- Stops the piston of a 16 mm bore air cylinder at the end of its outward stroke, quietly and without metal contact.
- Landing: 0.079 J at 500 mm/s, with up to 10 bar still pushing.
- Seat, measured from a flat 14.8 mm shoulder: a 10.8 mm nose, 2.8 mm long, with an undercut 9.8 mm in diameter and 0.9 mm wide next to the shoulder. It must stay on by itself.
- A flat 15.8 mm flange, on an 8 mm rod that runs through the nose, strikes it.
- Air enters the 16 mm bore beside it and must pass. From rest against the stop, the piston must start back at 0.7 bar against about 6 N of seal drag.
- Greased, dry air, -10 to 60 °C.
- 5,000 a year.

A stop that must absorb a blow and snap over a nose wants a tough elastomer, so I mould it in urethane of 95 Shore A. It is 4 mm thick and stands 1.2 mm beyond the nose. I estimate 0.8 mm of squeeze at 10 bar, still to be tested.

The bore is 11 mm, 0.1 mm clear of the nose all round. At the back a 0.8 mm lip narrows it to 10 mm, so it hooks 0.4 mm behind the nose. The bore steps only once, so cores from the two sides can meet there without a side action.

The 14.8 mm outside leaves a 0.6 mm gap for air. With a plain face, air would first reach only the 29 mm² outside the ring: 0.07 x 29 = 2 N at 0.7 bar, too little to start. Twelve radial grooves, 0.3 mm deep, carry it inside the ring too: with 45 mm² round the rod and 24 mm² in the grooves, 0.07 x 98 = 6.9 N against about 6 N. Four such grooves would fall just short: they add only 8 mm², and 0.07 x 82 = 5.7 N. Starting at 0.7 bar is still to be tested.

CAD program (CadQuery, mm):

```python
"""Front bumper. Its striking face is at z = 0, its back, which sits on the shoulder, at z = 4."""

import cadquery as cq

LEAD_IN = 0.3
BUMPER_T = 4
BUMPER_BARB = 0.5
BUMPER_FLANGE_T = 0.8
BUMPER_PLAY = 0.2
VENT_R, VENT_DEPTH, VENTS = 0.6, 0.3, 12  # round grooves in the striking face that let air inside the ring
FRONT_BUMPER_D = 14.8  # air passes round it, even when it bulges
NOSE_D = 10.8  # the nose that the bumper snaps over

neck_d = NOSE_D + BUMPER_PLAY
flange_d = neck_d - 2 * BUMPER_BARB
flange_at = BUMPER_T - BUMPER_FLANGE_T

bumper = (
    cq.Workplane("XZ")
    .polyline([
        (FRONT_BUMPER_D / 2, 0),
        (neck_d / 2, 0),
        (neck_d / 2, flange_at),
        (flange_d / 2, flange_at),
        (flange_d / 2, BUMPER_T),
        (FRONT_BUMPER_D / 2, BUMPER_T),
    ])
    .close()
    .revolve(360, (0, 0, 0), (0, 1, 0))
    .faces(">Z")
    .edges(cq.selectors.RadiusNthSelector(0))
    .chamfer(LEAD_IN)
)

vent = cq.Workplane("YZ").center(0, VENT_DEPTH - VENT_R).circle(VENT_R).extrude(FRONT_BUMPER_D)
for i in range(VENTS):
    bumper = bumper.cut(vent.rotate((0, 0, 0), (0, 0, 1), (i + 0.5) * 360 / VENTS))

result = bumper
```
